Starch slurry will be spilled in this compartment, and there are live electrics behind and above it. Design the piece that closes it at the back and top and carries two small pumps. One per cooking station, 300 a year.

Coordinates: x from the station's left side, y back from the doors, z from the floor. The shelf's top is at z 799.7. Side limits are x 701.2, a fixed wall, and 1,016.8, the inner face of a service frame. The frame's bars cover only z 823 to 850 at the back and y 128 to 156 at the roof. Elsewhere the station's right side is at x 1,018.8: a removable panel within the frame, fixed sheet outside it. The piece is welded to the shelf and to the left wall. In front, a console lip 20 mm deep has its top at z 1,014.2. The tank, 232 × 162 × 138 high, is centred at (880, 115). Nothing may lie behind y 300 except pump motors.

Pumps of 0.33 and 0.2 kg sit at x 870 and 950, z 965: motors up to Ø37 through the wall, two M4 at 56 mm centres, head 38 mm forward. Two door-catch screws poke up at (784, 14) and (816, 14).

One sheet with one bend gives both back and roof, and leaves no seam along the corner where slurry could creep through to the electrics. It is 1.2 mm 304, laser-cut and folded. The pumps weigh half a kilogram together, so nothing thicker is needed.

The back stands at y 267. The tank ends at y 196 and the pump heads reach forward to 229, so 33 mm remain for hoses and for lifting the tank out. The roof runs forward to y 8 and lies on the console's lip, which carries its front edge.

Each pump gets a 39 mm hole, at least 1 mm clear all round its motor, and two 4.5 mm screw holes. Over the catch screws the roof has 5.5 mm holes, so their tips pass through and the roof still lies flat. The width of 315.6 mm fills the space between the side limits. The welds along the foot and the left edge must run without a break, because spilled slurry gathers on the shelf.

The right edge must clear the frame's bars, so wherever there is no bar it stops 2 mm short of the side, and slurry could run through that slit to the electrics. Once the side is on, a bead of silicone closes the edge against the fixed sheet, and runs on over the bars, which the metal only touches. The removable panel must still come off, so its designer is asked for a strip of closed-cell silicone foam, 10 mm wide and 3 mm thick, glued to its inside and centred on this edge: from the lower bar at z 850 up to the roof, and along the roof forward to the bar at y 156. The edge presses it to 2 mm.

CAD program (build123d, mm):

```python
"""Tank wall."""

import math
from build123d import *

WIDTH = 1020
Z_DECK = 800
X_RIGHT = 700
Z_LINTEL = 1013
SKIN = 1.2
DECK_T = 1.5
SEAT_T = 2
X_INNER = WIDTH - SKIN
X_BAY = X_RIGHT + SKIN
TUBE = 30
Z_DECK_RAIL = Z_DECK - DECK_T - TUBE
Y_BAY_WALL = 275
TOP_CATCH = (800, 14)
CATCH_HOLES = 32
PUMP_HOLES = 56
STARCH_PUMP = (870, 965)
AIR_PUMP = (950, 965)
CLEAR = {3: 3.4, 4: 4.5, 5: 5.5, 6: 6.6, 8: 9, 10: 11}
TOP, SIDE, FRONT = Plane.XY, Plane.YZ, Plane.XZ  # FRONT's normal points to -y
CUT, ALL = Mode.SUBTRACT, (-2000, 2000)


def pair(a, about=(0, 0)):
    return shifted([(-a / 2, 0), (a / 2, 0)], about)


def shifted(spots, by):
    return [(u + by[0], v + by[1]) for u, v in spots]


def outline(points):
    """A sketch through corners (u, v), or (u, v, radius) where they are rounded."""
    ends, edges = [], []
    for k, point in enumerate(points):
        p, before, after = (Vector(q[0], q[1]) for q in (point, points[k - 1], points[(k + 1) % len(points)]))
        if len(point) < 3 or not point[2]:
            ends.append((p, p))
            continue
        a, b = (before - p).normalized(), (after - p).normalized()
        half = math.acos(a.dot(b)) / 2
        reach = point[2] / math.tan(half)
        ends.append((p + a * reach, p + b * reach))
        edges.append(Edge.make_three_point_arc(ends[-1][0], p + (a + b).normalized() * (point[2] / math.sin(half) - point[2]), ends[-1][1]))
    edges += [Edge.make_line(ends[k - 1][1], ends[k][0]) for k in range(len(ends)) if (ends[k - 1][1] - ends[k][0]).length > 1e-6]
    return Face(Wire.combine(edges)[0])


def strip(path, t):
    """The section of folded sheet. The metal lies left of the path; a corner's third number is its inside radius, t if left off."""
    near, far = [], []
    for k, point in enumerate(path):
        p = Vector(point[0], point[1])
        ways = [(Vector(b[0], b[1]) - Vector(a[0], a[1])).normalized() for a, b in zip(path[max(k - 1, 0):k + 1], path[max(k - 1, 0) + 1:k + 2])]
        first, last = ways[0], ways[-1]
        q = p + Vector(-first.Y - last.Y, first.X + last.X) * (t / (1 + first.dot(last)))
        r = point[2] if len(point) > 2 else t
        radii = (0, 0) if len(ways) == 1 else (r + t, r) if first.cross(last).Z > 0 else (r, r + t)
        near.append((p.X, p.Y, radii[0]))
        far.append((q.X, q.Y, radii[1]))
    return outline(near + far[::-1])


def prism(plane, sketch, limits, mode=Mode.ADD):
    extrude(plane.offset(min(limits)) * sketch, abs(limits[1] - limits[0]), dir=plane.z_dir, mode=mode)


def rods(plane, spots, d, limits, mode=Mode.ADD):
    with Locations(*[plane.location * Pos(u, v, sum(limits) / 2) for u, v in spots]):
        Cylinder(d / 2, abs(limits[1] - limits[0]), mode=mode)


def holes(plane, spots, d, limits=ALL):
    rods(plane, spots, d, limits, CUT)


TOP_CATCH_SCREWS = pair(CATCH_HOLES, TOP_CATCH)


def pump_holes(spots, fixings, motor_d):
    holes(FRONT, spots, motor_d + 2)
    holes(FRONT, [hole for spot in spots for hole in shifted(fixings, spot)], CLEAR[4])


Y_TANK_WALL = Y_BAY_WALL - 8

# The right edge clears the service frame: silicone, and a foam strip on the removable panel, close the 2 mm beside the bars
with BuildPart() as wall:
    prism(SIDE, strip([(Y_TANK_WALL + SKIN, Z_DECK_RAIL + TUBE + SKIN), (Y_TANK_WALL + SKIN, Z_LINTEL + 2 * SKIN), (8, Z_LINTEL + 2 * SKIN)], SKIN), (X_BAY, X_INNER - SEAT_T))
    pump_holes([STARCH_PUMP, AIR_PUMP], pair(PUMP_HOLES), 37)
    holes(TOP, TOP_CATCH_SCREWS, CLEAR[5])

result = wall.part
```
